Two of these carry a drone's 60 L tank, so we need 200 a year. At 2.5 g each takes about 800 N, spread over the tank's width, and it must also keep the tank from sliding sideways.

The tank is 402 mm wide in y, with 16 mm bottom corners. Under it run two 20 mm cross tubes along x, at y = ±184 mm; their tops are z = 0. Support blocks, 14 mm wide and also topped at z = 0, reach inward from the tubes to y = ±149. They have M5 threads at y = ±155, 8 mm off the part's centre line in x. The same screws pass down through locating keys that lie between tank and part.

A 9 mm band passes round tank, part and tubes, 4.5 mm to the other side of the centre line. A plate lies 24 mm below z = 0. Spray drips over everything.

The load is a bending one. Between the tubes the moment is about 800 × 0.368 / 8 = 37 N m. A flat strip 75 mm wide and 1.5 mm thick would see some 1,300 MPa and fold up. With both edges bent down 20 mm as ribs, the same sheet sees about 110 MPa.

So I laser-cut one strip of 5052-H32, which takes the bends and resists corrosion, and fold it. In this temper it yields at about 190 MPa; soft 5052 would yield at about 90. The ribs hang 18.5 mm below the tubes' tops, clear of the plate at 24 mm. They end at y = ±173, 1 mm short of the tubes, and a round-ended notch at each rib end keeps the fold from tearing.

Both ends are folded up 107 mm, with 402 mm between them, and hold the tank sideways. Their top corners are rounded by 4 mm. The strip lies directly on tubes and blocks, with two 5.5 mm holes for the block screws.

CAD program (CadQuery, mm):

```python
"""Cradle. z = 0 is the face that the tank stands on, 1.5 mm above the tubes' tops, which are the brief's z = 0."""

import cadquery as cq

SIDES = (1, -1)
CORNERS = ((1, 1), (-1, 1), (-1, -1), (1, -1))
CLEAR = {3: 3.4, 4: 4.5, 5: 5.5, 6: 6.6, 8: 9}
TANK_Y = 201
TANK_Z0 = 265
CRADLE_X, CRADLE_W, CRADLE_T, CRADLE_TOP, CRADLE_R = 141, 75, 1.5, 372, 6
CRADLE_RIB, CRADLE_RIB_Y, CRADLE_BOLT = 20, 173, (149, 155)  # its edges are folded down between the cross tubes
CRADLE_RELIEF = (7, 8)  # depth and width of the round-ended notch at each end of a rib


def four(x, y):
    return [(sx * x, sy * y) for sx, sy in CORNERS]


def flange(edge, rise, t):
    """Section of a sheet's edge, folded down square with a radius of one thickness. Edge and rise are taken on the outside of the bend."""
    return (
        cq.Workplane("XZ")
        .moveTo(edge - 4 * t, 0)
        .lineTo(edge - 2 * t, 0)
        .tangentArcPoint((edge, -2 * t), relative=False)
        .lineTo(edge, -rise)
        .lineTo(edge - t, -rise)
        .lineTo(edge - t, -2 * t)
        .tangentArcPoint((edge - 2 * t, -t), relative=False)
        .lineTo(edge - 4 * t, -t)
        .close()
    )


CRADLE_HOLES = [(CRADLE_BOLT[0] - CRADLE_X, s * CRADLE_BOLT[1]) for s in SIDES]


def cradle_reliefs():
    depth, width = CRADLE_RELIEF
    return cq.Workplane("XY").pushPoints(four(CRADLE_W / 2, CRADLE_RIB_Y + width / 2)).slot2D(2 * depth, width)


high = CRADLE_TOP - TANK_Z0


def block(grow):
    """The tank's lower end, grown by a thickness, its bottom edges rounded."""
    return (
        cq.Workplane("XY", origin=(0, 0, -grow))
        .box(CRADLE_W, 2 * (TANK_Y + grow), high + grow, centered=(True, True, False))
        .edges("|X and <Z")
        .fillet(CRADLE_R + grow)
    )


part = block(CRADLE_T).cut(block(0)).edges("|Y and >Z").fillet(4)

strips = (
    cq.Workplane("XY")
    .pushPoints([(side * CRADLE_W / 2, 0) for side in SIDES])
    .rect(6 * CRADLE_T, 2 * CRADLE_RIB_Y)
    .extrude(-CRADLE_T)
)
rib = flange(CRADLE_W / 2, CRADLE_RIB, CRADLE_T).extrude(CRADLE_RIB_Y, both=True)
part = part.cut(strips).union(rib).union(rib.mirror("YZ"))

part = part.cut(cradle_reliefs().extrude(-CRADLE_T))
part = part.cut(cq.Workplane("XY").pushPoints(CRADLE_HOLES).circle(CLEAR[5] / 2).extrude(-CRADLE_T))

result = part
```
